This toothed wheel drives the single rubber belt of a small crawler that works in silt and gravel.

The belt has a 72 mm pitch and must make nine pitches a turn. Its inner face runs at a radius of 97 mm, and its carcass is 14 mm thick with 15 mm lugs outside. The drive holes are 36 mm long and 17 mm wide. Two rows of guide horns stand 18 mm apart, and the wheel runs between them.

It sits on a hub with a 50 mm spigot, 12 mm long, and a 96 mm flange with six M8 threads on a 74 mm circle.

The motor gives 300 N m at up to 19 r/min, both ways. Assume that one tooth may take it all. We need 30 a year.

Grit between tooth and belt will wear this wheel long before load breaks it. That points to 450 HB wear plate, laser-cut to the full tooth form, with the screw holes drilled in a jig.

At 12 mm thick it has 3 mm of room to each row of horns and 2.5 mm to each side of a drive hole.

The teeth are about 27 mm wide where they leave the 97 mm rim and taper to 12 mm at the tip. In a 36 mm hole that leaves 9 mm for silt and belt stretch. The tip radius is 114 mm, so a tooth passes right through the carcass but stays below the lugs.

With all 300 N m on one tip, 2.6 kN acts 17 mm above the root and gives about 31 MPa.

Six 32 mm holes lie outside the hub's flange, so silt falls through.

CAD program (build123d, mm):

```python
"""Sprocket."""

from build123d import *

TEETH = 9
WHEEL_R = 97
SPROCKET_T, TOOTH_R, TOOTH_ROOT_W, TOOTH_TIP_W = 12, 114, 30, 12
HUB_SPIGOT_D = 50
HUB_PCD = 74
HUB_SCREWS = 6
CLEARANCE = {2: 2.2, 3: 3.4, 4: 4.5, 5: 5.5, 6: 6.6, 8: 9, 10: 11, 12: 13.5, 16: 17}


def contour(points, radius=0):
    """A plate's outline; a corner is (x, y), or (x, y, radius) if it has a radius of its own."""
    face = Face(Wire.make_polygon([p[:2] for p in points]))
    for x, y, r in [(*p, radius)[:3] for p in points]:
        if r:
            face = face.fillet_2d(r, [face.vertices().sort_by_distance((x, y))[0]])
    return face if face.normal_at().Z > 0 else -face


with BuildPart() as wheel:
    with BuildSketch():
        Circle(WHEEL_R)
        with PolarLocations(0, TEETH):
            add(contour([(WHEEL_R - 8, -TOOTH_ROOT_W / 2 - 2), (TOOTH_R, -TOOTH_TIP_W / 2, 4), (TOOTH_R, TOOTH_TIP_W / 2, 4), (WHEEL_R - 8, TOOTH_ROOT_W / 2 + 2)]))
        Circle(HUB_SPIGOT_D / 2 + 0.15, mode=Mode.SUBTRACT)
        with PolarLocations(68, HUB_SCREWS, 30):  # silt falls through
            Circle(16, mode=Mode.SUBTRACT)
    extrude(amount=SPROCKET_T)
    with PolarLocations(HUB_PCD / 2, HUB_SCREWS):
        Hole(CLEARANCE[8] / 2)

result = wheel.part
```
